Chips and dust must stay out of a ball screw's nut, and grease must stay in. Design the ring that does it at each end of the nut; one design has to serve both ends, 1,000 a year in all.

It sits in a counterbore 19 mm across and at least 5 mm deep, with a 0.5 mm radius round its floor. The screw turns inside it at up to 3,000 rpm. The screw is 11.6 mm across, with a right-hand groove of 4 mm lead and 9.6 mm root, a Gothic arch of 1.25 mm radius.

Take the ring's face towards the drive as zero. An M2 set screw comes in radially at 2 mm, its tip 7.8 mm from the axis, and must stop the ring turning or sliding. On that same side the groove's centre passes at 0.5 mm. The two seats are a whole number of leads apart. Drag should be next to nothing, as the motor has little torque to spare.

A plain ring would leave the groove open as a tunnel for chips, so this one has a helical lip that runs in it. The ring is 4 mm thick, exactly one lead, so the lip goes once round and closes the groove.

To keep drag down, bore and lip stand 0.1 mm off the screw. The bore is 11.8 mm and the lip reaches in to 9.8. Dust finer than the gap can still get by. PTFE suits this: if the lip does touch, at up to 1.8 m/s, it slides easily and doesn't mark the steel.

I turn it from rod and chase away the room for the screw's ridge, which leaves the lip standing. The outside is 18.9 mm, an easy push into the counterbore, with 0.5 mm chamfers. A 2 mm dimple, 1.65 deep, takes the set screw's tip and fixes the lip's angle to the groove. It leaves 1.9 mm of PTFE to the bore.

The part in build123d (millimetres):

```python
"""Wiper."""

from math import cos, hypot, pi, radians, sin, tan
from build123d import *

LEAD = 4
BALL_CIRCLE = 12
SCREW_D = 11.6
BALL_D = 2.381  # 3/32 inch, ISO 3290 grade 10, stocked in lots 0.001 apart
GROOVE_R = 1.25
CONTACT_ANGLE = 45
PRELOAD = 0.001  # each nut gets the lot that is so much larger than its gauged track: four-point contact, no backlash
FLARE = 20  # straight edge of the groove, the ramp that returning balls climb
SLANT = hypot(1, LEAD / (pi * BALL_CIRCLE))  # the arch stands square to the helix, so it is wider along the axis
GROOVE_START = 67  # from the shaft's drive end; the groove's centre crosses the shaft's +X side here
NUT_Z = 88
ROOT_R = 0.5  # radius round the counterbore's floor, which the ring's chamfers clear
RECESS_D = 19
TRACK_BOTTOM, TRACK_TOP = -8, 24  # floors of the recesses
GROOVE_Z = GROOVE_START - NUT_Z  # the same from the nut's own zero; the groove crosses +X again each lead further up
WIPER_D, WIPER_T, WIPER_GAP = RECESS_D - 0.1, LEAD, 0.1  # a gap wiper, which isn't squeezed
WIPER_Z = [TRACK_BOTTOM - WIPER_T, TRACK_TOP]
SET_TURN = 45  # degrees about +Z that the ring is turned in the nut from how it is drawn here
LIP_Z = (GROOVE_Z + LEAD * SET_TURN / 360 - WIPER_Z[0]) % LEAD
SET_D = 2
SET_L = 4
SET_TOP = 11.8  # outer end of the set screw, from the axis
LOW = (Align.CENTER, Align.CENTER, Align.MIN)


def rims(piece, *places):
    """The round edges of a turned piece at each (diameter, height)."""
    return [e for e in piece.edges().filter_by(GeomType.CIRCLE) if (round(2 * e.radius, 2), round(e.arc_center.Z, 2)) in places]


def flank(angle, gap=0):
    """Depth under the ball circle and half width of the groove, at an angle from its bottom."""
    offset = GROOVE_R - (BALL_D - PRELOAD) / 2
    r = GROOVE_R - gap
    return (r * cos(radians(angle)) - offset * cos(radians(CONTACT_ANGLE)),
            SLANT * max(r * sin(radians(angle)) - offset * sin(radians(CONTACT_ANGLE)), 0))


def groove_section(side, gap=0):
    """The Gothic arch in a plane through the axis: side -1 in the screw, 1 in the nut."""
    r = BALL_CIRCLE / 2
    arch = [flank(angle, gap) for angle in (0, CONTACT_ANGLE, 90 - FLARE)]
    depth, half = arch[-1]
    with BuildSketch(Plane.XZ) as section:
        with BuildLine():
            arc = ThreePointArc([(r + side * d, w) for d, w in arch])
            Polyline(arc @ 1, (r, half + depth * tan(radians(FLARE))), (r, 0))
            mirror(about=Plane.XZ)
        make_face()
    return section.sketch


def groove_turn(side, gap=0):
    with BuildPart() as turn:
        with BuildLine():
            Helix(LEAD, LEAD, BALL_CIRCLE / 2)
        sweep(groove_section(side, gap), is_frenet=True)
    return turn.part


with BuildPart() as wiper:
    Cylinder(WIPER_D / 2, 6 * LEAD)
    Hole(SCREW_D / 2 + WIPER_GAP)
    with Locations([(0, 0, LIP_Z - i * LEAD) for i in range(3)]):  # lip that runs in the screw's groove
        add(groove_turn(-1, WIPER_GAP))
    Cylinder(WIPER_D, WIPER_T, align=LOW, mode=Mode.INTERSECT)
    chamfer(rims(wiper, (WIPER_D, 0), (WIPER_D, WIPER_T)), ROOT_R)
    with Locations(Pos(0, SET_TOP, WIPER_T / 2) * Rot(X=-90)):  # dimple for the set screw
        Hole(SET_D / 2, SET_L)

result = wiper.part
```
